Hold the front taper bearing of a turbine's spear drive, stop the spear's screw when fully open, and keep gear oil away from that screw. Forward from the gear cover's face, on the drive nut's axis, the bearing's outer ring ends at −7.25 mm in an 85 mm bore, with a 0.5 mm shim of 75 mm bore before it; the nut's 40 mm nose ends at 4 mm and runs in a 52 × 7 mm lip seal; the 32 mm screw, whose last 60 mm are 24 mm thick, must stop at 58 mm and be greased there; the cover has six M8 threads on 118 mm; and a handwheel's spokes pass at least 85 mm ahead. Up to 30 kN pushes outward, from the bearing or from the screw's end, and 20 are needed a year.

Both loads push the cap off its seat and bend it, so I turn it in ductile iron, which bears tension and shock better than grey iron. Each of the six screws takes 30 / 6 = 5 kN.

The flange is 146 mm across and 10 mm thick, with 4 mm more inside the spigot. The spigot reaches 6.75 mm into the cover, so the 0.5 mm shim fills the gap to the bearing, and a different shim corrects its end play.

A nose 70 mm high covers the screw. Its blind bore is 36 mm, 2 mm clear of the thread all round, and its floor at 58 mm is the stop, with 12 mm of iron behind it.

The lip seal sits in a 52 mm bore at the mouth and keeps the oil on the bearing's side. An M6 hole for a grease nipple enters 30 mm up. With the spear open, the screw's 24 mm end is there, and leaves a 6 mm ring of room for the grease.

The part in build123d (millimetres):

```python
"""Thrust cap."""

import math
from build123d import *

CUT = Mode.SUBTRACT


def sin(angle):
    return math.sin(math.radians(angle))


def cos(angle):
    return math.cos(math.radians(angle))


def tan(angle):
    return math.tan(math.radians(angle))


def on_circle(d, count, start=0, centre=(0, 0)):
    return [(centre[0] + d / 2 * cos(start + 360 * k / count), centre[1] + d / 2 * sin(start + 360 * k / count)) for k in range(count)]


EDGE_R = 5
YOKE_S = 1734
STROKE = 100
ROD_END_S = 1826
YOKE_L = 408
SCREW_D = 32
SCREW_L = 384
SCREW_END_L = 60
CASE_S = YOKE_S + YOKE_L
CASE_L = 137
LID_T = 33
FRONT_S = CASE_S + CASE_L + LID_T
NUT_L = 174
TAPER = (45, 85, 20.75)
NOSE_SEAL = (40, 52, 7)
FRONT_SEAT = 142
CAGE_ROOM = (75, 3)
NIPPLE_AT = 30
SCREW_ROOM = (SCREW_D + 4, ROD_END_S + SCREW_L + SCREW_END_L + STROKE - FRONT_S)
THRUST_CAP_PAD, SHIM = 4, (CAGE_ROOM[0], TAPER[1] - 0.2, 0.5)  # the shim is chosen to leave the taper bearings 0.05 of end play
THRUST_CAP_D = 146
CAP_T = 10
CAP_SINK = 4
THRUST_CAP_H = 70
THRUST_NOSE_D = 50
NOSE_LEAN = 5
NOSE_ROOM = NUT_L - CASE_L - LID_T + 1
THRUST_CAP_SCREWS = on_circle(118, 6, 30)
METRIC = {4: (0.7, 4.5, 7, 2.8, 3.2, 7), 5: (0.8, 5.5, 8, 3.5, 4.7, 8.5), 6: (1, 6.6, 10, 4, 5.2, 10), 8: (1.25, 9, 13, 5.3, 6.8, 13), 10: (1.5, 11, 16, 6.4, 8.4, 16),
          12: (1.75, 13.5, 18, 7.5, 10.8, 18), 16: (2, 17.5, 24, 10, 14.8, 24), 20: (2.5, 22, 30, 12.5, 18, 30), 24: (3, 26, 36, 15, 21.5, 36)}
CENTRE = [(0, 0)]


def turned(profile, at=Plane.XY, mode=Mode.ADD):
    """Revolves corners (radius, z) or (radius, z, fillet) about the plane's z."""
    with BuildSketch(Plane(at.origin, x_dir=at.x_dir, z_dir=-at.y_dir)) as half:
        add(outline(profile))
    revolve(half.sketch, Axis(at.origin, at.z_dir), mode=mode)


def outline(points):
    """A face with corners (x, y) or (x, y, fillet)."""
    with BuildSketch() as face:
        flat = [p[:2] for p in points]
        turning = sum(a[0] * b[1] - a[1] * b[0] for a, b in zip(flat, flat[1:] + flat[:1]))
        Polygon(*(flat if turning > 0 else flat[::-1]), align=None)
        for point in points:
            if len(point) == 3:
                fillet(face.vertices().sort_by_distance((*point[:2], 0))[0], point[2])
    return face.sketch


def boss(d, z0, z1, places=CENTRE, at=Plane.XY, mode=Mode.ADD):
    with BuildSketch(at.offset(z0)) as rounds:
        with Locations(*places):
            Circle(d / 2)
    extrude(rounds.sketch, z1 - z0, dir=at.z_dir, mode=mode)


def bore(d, z0, z1, places=CENTRE, at=Plane.XY):
    boss(d, z0, z1, places, at, CUT)


def end_cap(d, bearing, m, screws, play, pad=0):
    """A cap whose spigot stands off the outer ring by play; pad thickens its middle."""
    spigot, seat = FRONT_SEAT + bearing[2] + play - CASE_L - LID_T, bearing[1] / 2 - 0.05
    turned([(0, -pad), (seat - 5, -pad), (seat - 5, spigot), (seat - 0.5, spigot), (seat, spigot + 0.5), (seat, 0), (d / 2, 0), (d / 2, CAP_T, 3), (0, CAP_T)])
    bore(METRIC[m][1], 0, CAP_T, screws)
    bore(METRIC[m][5] + 1, CAP_T - CAP_SINK, CAP_T, screws)


def cap_nose(d, height):
    turned([(0, CAP_T), (d / 2 + (height - CAP_T) * tan(NOSE_LEAN), CAP_T), (d / 2, height, EDGE_R), (0, height)])


with BuildPart() as cap:
    end_cap(THRUST_CAP_D, TAPER, 8, THRUST_CAP_SCREWS, SHIM[2], THRUST_CAP_PAD)
    cap_nose(THRUST_NOSE_D, THRUST_CAP_H)
    bore(SCREW_ROOM[0], -THRUST_CAP_PAD, SCREW_ROOM[1])  # its floor stops the screw
    # A seal on the drive nut's nose keeps the oil from the screw, which is greased through a nipple with the spear open
    bore(NOSE_SEAL[1], -THRUST_CAP_PAD, NOSE_SEAL[2] - THRUST_CAP_PAD)
    bore(NOSE_SEAL[0] + 2, -THRUST_CAP_PAD, NOSE_ROOM)
    bore(6, 0, THRUST_NOSE_D, [(0, NIPPLE_AT)], Plane.YZ)

result = cap.part
```
